- Presses a rubber dorsal fin, 3 mm thick, against a plastic crest on a robot fish's back.
- Datum: the crest's rear end, at the height of the back there; x runs forward.
- The crest's top edge passes through (0, 21), (33, 17), (64, 7) and (86, -9) mm. The back falls from 0 to about -10 mm over the same length.
- Three M3 screws at (14, 9), (31, 7) and (48, 4).
- The plate should stay within the crest's outline, so that the fin bends freely above and behind it.
- Load: screw tension, plus slow water forces on the fin.
- Seen from outside, handled wet, in chlorinated water.
- Yearly need: 2.

Screw heads alone would sink into the rubber and leave it loose between them. A stiff plate spreads their force along the fin's foot.

It follows the crest: 82 mm long, about 21 mm high at the rear and narrowing to a rounded point in front. The lower edge stands 0.3 mm clear of the back, so the plate rests on the fin and not on the hull.

I choose 1.5 mm stainless 316. The screws are only 17 mm apart, so this thin sheet is stiff enough between them, and the grade suits pool water. The shape is flat with three 3.4 mm holes, which a laser cuts in one go. Tumbling takes the burr off the edges, and passivating cleans them against rust.

The front point is rounded to a 2 mm radius in the laser's outline. Without it the plate would run out at about 34 degrees to a sharp point, where wet hands will touch it, and tumbling blunts that by only a few tenths of a millimetre. The radius shortens the plate by about 4 mm, well ahead of the screws.

The model, in CadQuery:

```python
"""Dorsal plate. x runs forward and y up, in the whole fish's coordinates: the brief's datum lies at (15, 188). The face at z = 0 lies on the fin."""

import math
import cadquery as cq

HULL = [(-270, 4, 42, 130, 2.6), (-240, 9, 36, 139, 2.6), (-215, 14.5, 31, 149, 2.5), (-188, 19.5, 27, 158, 2.4), (-140, 23.5, 21, 167, 2.35),
        (-94, 27, 14, 175, 2.3), (-40, 30.5, 6, 184, 2.3), (10, 33, 1, 188, 2.3), (60, 33, 0, 185, 2.3), (120, 31.5, 3, 174, 2.3),
        (180, 27, 13, 154, 2.2), (240, 21, 31, 126, 2.15), (288, 13, 49, 98, 2.15), (316, 8.5, 59, 81, 2.2)]
CREST_TOP = [(15, 209), (48, 205), (79, 195), (101, 179)]
DORSAL_SCREWS = [(29, 197), (46, 195), (63, 192)]
PLATE_T = 1.5
M3_CLEAR = 3.4
POINT_R = 2  # rounds the front point, where wet hands touch it


def even(rows, count):
    """Rows at even steps, on curves that pass through the given ones and never overshoot them."""
    steps = [math.hypot(b[0] - a[0], max(abs(v - u) for u, v in zip(a[1:4], b[1:4]))) for a, b in zip(rows, rows[1:])]
    rates = [[(v - u) / h for u, v in zip(a, b)] for a, b, h in zip(rows, rows[1:], steps)]
    slopes = [rates[0], *([2 * p * q / (p + q) if p * q > 0 else 0 for p, q in zip(a, b)] for a, b in zip(rates, rates[1:])), rates[-1]]
    out = []
    for i in range(count):
        s, k = i * sum(steps) / (count - 1), 0
        while k < len(steps) - 1 and s > steps[k]:
            s, k = s - steps[k], k + 1
        t, h = s / steps[k], steps[k]
        out.append([(1 + 2 * t) * (1 - t) ** 2 * a + t * (1 - t) ** 2 * h * p + t * t * (3 - 2 * t) * b + t * t * (t - 1) * h * q for a, b, p, q in zip(rows[k], rows[k + 1], slopes[k], slopes[k + 1])])
    return out


def ridge(x):
    """Height of the hull's ridge at x."""
    rows = even(HULL, 200)
    k = sum(r[0] <= x for r in rows)
    a, b = rows[k - 1], rows[k]
    return a[3] + (b[3] - a[3]) * (x - a[0]) / (b[0] - a[0])


def along_ridge(x0, x1):
    """Points just clear of the ridge, on which the dorsal fin and its plate stand."""
    return [(x, ridge(x) + 0.3) for x in (x0 + (x1 - x0) * k / 4 for k in range(5))]


foot = along_ridge(CREST_TOP[-1][0], CREST_TOP[0][0])
plate = (
    cq.Workplane("XY")
    .moveTo(*CREST_TOP[0])
    .spline([*CREST_TOP[1:-1], foot[0]], includeCurrent=True)
    .spline(foot[1:], includeCurrent=True)
    .close()
    .pushPoints(DORSAL_SCREWS)
    .circle(M3_CLEAR / 2)
    .extrude(PLATE_T)
    .edges("|Z")
    .edges(">X")
    .fillet(POINT_R)
)

result = plate
```
